This is the floor of a small cargo robot; 5 a year. Its underside runs 40 mm above the ground. Datum: midway between the drive wheels, x across, y to the rear.

- Frame rails, 30 mm wide, lie on top: two across at y ±195, 680 long, and four lengthwise at x ±155, from y ±210 to the ends at ±390. Uprights stand over (±155, ±195).
- Drives, 64 mm square, lie along y = 0 from x ±62 outwards and dip below the floor. Their brackets, x 269 to 281, reach y 76. Wheels are 140 x 40, at x 298 to 338. All swing about an axis at y -110, level with the axle: 15 mm up and 22 down at the axle.
- Pivot blocks stand at x ±200 and ±298, y -110; each outer one lifts with up to 500 N.
- Spring guides stand at (±268, 89).
- A 4 kg battery, the electronics, a rear panel and a fender over each wheel stand on it, at points on the layout drawing.
- Load straps hook in at (±326, ±148) with 5 mm wire.

The drives dip through the floor, so I cut a bay from each side: 76 mm wide under the motor, and 156 mm wide round wheel and bracket, 5.8 mm clear of the tyre at full droop, where it has swung 2.2 mm forward. A neck 112 mm wide joins front and rear. Beyond the cross rails only the middle 340 mm is needed, under the lengthwise rails.

I take 8 mm 6061 plate. An outer pivot block lifts 70 mm from the rail's edge: 500 × 70 = 35 N m on a strip 170 wide, about 19 MPa. The thickness also leaves 3.5 mm above the countersinks of the M8 screws under the uprights. Rail screws are countersunk from below, so they cost no ground clearance.

The outline is laser cut. Holes are drilled in a jig, with a reamed 5 mm dowel hole under each pivot block between two 5.5 mm clearance holes. Tapped M4 and M3 holes take the equipment. Four 10 mm holes take the strap hooks. Both faces get a 0.4 mm chamfer.

The model, in CadQuery:

```python
"""Tray."""

import cadquery as cq

CLEAR = {3: 3.4, 4: 4.5, 5: 5.5, 6: 6.6, 8: 9}  # clearance holes, ISO 273 medium
SINK = 2.24  # countersink over thread diameter, ISO 10642
LEAD_IN = 0.5  # chamfer at the top of the dowel holes
EDGE_BREAK = 0.4  # chamfer round both faces
PROFILE = 30
HALF = PROFILE / 2
WIDTH = 680
LENGTH = 780
RAIL_X, CROSS_Y = 155, 195
BAY_Y = CROSS_Y + HALF  # the tray is full width up to here
TRAY_T, TRAY_R = 8, 4
MOTOR_GAP_X, MOTOR_GAP_Y = 56, 38  # opening under each motor
WHEEL_GAP_X, WHEEL_GAP_Y = 262, 78
HOOK_X, HOOK_Y, HOOK_HOLE = 326, 148, 10
CROSS_SCREWS_X = (60, 180, 305)
RAIL_SCREWS_Y = (265, 365)
TRAY_SPARES = [(-105, -225), (-105, -335)]
STRUT_X = 273
EARS_W = 30
PIVOT_Y = -110
YOKE_IN = -63
YOKE_OUT = EARS_W / 2
DOWEL_D = 5
BUSH_FLANGE_T = 3
END_PLAY = 0.25
BLOCK_T = 13.5
BLOCK_PITCH = 20
BLOCKS_X = (STRUT_X + YOKE_IN - BUSH_FLANGE_T - END_PLAY - BLOCK_T / 2, STRUT_X + YOKE_OUT + BUSH_FLANGE_T + END_PLAY + BLOCK_T / 2)
LOAD_GUIDE_X = 268
LOAD_GUIDE_Y = 89
FENDER_Y = 82
FENDER_SCREWS = [(x, side * (FENDER_Y + 14)) for x in (-22, -8) for side in (-1, 1)]  # from the outer edge
BATTERY_W = 250
BATTERY_Y = 110
BAND_SCREWS = [(side * (BATTERY_W / 2 + 17), y) for side in (-1, 1) for y in (-11, 11)]
PANEL_Y = 370
PANEL_SCREWS = [(x, -15) for x in (-95, 95)]
COMPUTER_D = 117
COMPUTER_Y = -284
COMPUTER_SCREWS = [(-47.5, 0), (47.5, 0)]  # two M3, 95 apart: the computer's mounting holes
CLIP_SCREWS = [(x, -8.5) for x in (-6, 6)]
EAR_OUT = 7
UNITS = {
    "Motor driver": (0, -128, 220, 96, 32),
    "Inertial sensor": (0, 0, 36, 30, 12),
    "Main fuse": (98, 238, 46, 24, 22),
    "Fuse block": (2, 248, 84, 56, 30),
    "Contactor": (-98, 244, 44, 44, 48),
    "Computer converter": (92, 306, 60, 44, 24),
    "Control converter": (1, 306, 46, 36, 20),
    "Safety relay": (-88, 300, 75, 23, 110),
    "Braking resistor": (200, 145, 50, 28, 16),
}
CORNERS = [(sx, sy) for sy in (-1, 1) for sx in (-1, 1)]


def four(points):
    """The points in all four quarters."""
    return [(sx * x, sy * y) for x, y in points for sx, sy in CORNERS]


def unit_screws(name):
    x, y, width, _, _ = UNITS[name]
    return [(x + side * (width / 2 + EAR_OUT), y) for side in (-1, 1)]


TRAY_RAIL_SCREWS = four([(x, CROSS_Y) for x in CROSS_SCREWS_X] + [(RAIL_X, y) for y in RAIL_SCREWS_Y])
TRAY_BLOCK_DOWELS = [(side * x, PIVOT_Y) for x in BLOCKS_X for side in (-1, 1)]
TRAY_BLOCK_SCREWS = [(x, y + end * BLOCK_PITCH / 2) for x, y in TRAY_BLOCK_DOWELS for end in (-1, 1)]
TRAY_GUIDE_SCREWS = [(side * LOAD_GUIDE_X, LOAD_GUIDE_Y) for side in (-1, 1)]
TRAY_FENDER_SCREWS = [(side * (WIDTH / 2 + x), y) for side in (-1, 1) for x, y in FENDER_SCREWS]
TRAY_BAND_SCREWS = [(x, BATTERY_Y + y) for x, y in BAND_SCREWS]
TRAY_PANEL_SCREWS = [(x, PANEL_Y + y) for x, y in PANEL_SCREWS]
TRAY_SUNK = {8: four([(RAIL_X, CROSS_Y)]), 6: TRAY_RAIL_SCREWS + TRAY_GUIDE_SCREWS, 3: [(x, COMPUTER_Y + y) for x, y in COMPUTER_SCREWS]}
TRAY_M4 = TRAY_FENDER_SCREWS + TRAY_BAND_SCREWS + TRAY_PANEL_SCREWS + TRAY_SPARES + [p for name in UNITS for p in unit_screws(name)]
TRAY_M3 = [(x, COMPUTER_Y + end * (COMPUTER_D / 2 - y)) for end in (-1, 1) for x, y in CLIP_SCREWS]


def tray_blank():
    """The plate with its corners rounded."""
    quarter = [(MOTOR_GAP_X, MOTOR_GAP_Y, 2 * TRAY_R), (WHEEL_GAP_X, MOTOR_GAP_Y, TRAY_R), (WHEEL_GAP_X, WHEEL_GAP_Y, 2 * TRAY_R), (WIDTH / 2, WHEEL_GAP_Y, TRAY_R / 2),
               (WIDTH / 2, BAY_Y, TRAY_R / 2), (RAIL_X + HALF, BAY_Y, TRAY_R), (RAIL_X + HALF, LENGTH / 2, TRAY_R / 2)]
    half = [(x, y) for x, y, _ in quarter] + [(-x, y) for x, y, _ in reversed(quarter)]
    plate = cq.Workplane("XY").polyline(half + [(-x, -y) for x, y in half]).close().extrude(TRAY_T)
    for radius in (2 * TRAY_R, TRAY_R, TRAY_R / 2):
        corners = [(x, y) for x, y, r in quarter if r == radius]
        plate = (
            plate.edges("|Z")
            .filter(lambda e: (round(abs(e.Center().x), 3), round(abs(e.Center().y), 3)) in corners)
            .fillet(radius)
        )
    return plate


top = cq.Workplane("XY", origin=(0, 0, TRAY_T))
underside = cq.Workplane(cq.Plane(origin=(0, 0, 0), xDir=(1, 0, 0), normal=(0, 0, -1)))  # y runs backwards here

tray = tray_blank().copyWorkplane(top).pushPoints(four([(HOOK_X, HOOK_Y)])).hole(HOOK_HOLE)
tray = tray.faces("|Z").edges().chamfer(EDGE_BREAK)
for size, points in TRAY_SUNK.items():
    tray = tray.copyWorkplane(underside).pushPoints([(x, -y) for x, y in points]).cskHole(CLEAR[size], SINK * size, 90)
for size, points in ((4, TRAY_M4), (3, TRAY_M3), (CLEAR[5], TRAY_BLOCK_SCREWS)):
    tray = tray.copyWorkplane(top).pushPoints(points).hole(size)
tray = tray.copyWorkplane(top).pushPoints(TRAY_BLOCK_DOWELS).cskHole(DOWEL_D, DOWEL_D + 2 * LEAD_IN, 90)

result = tray
```
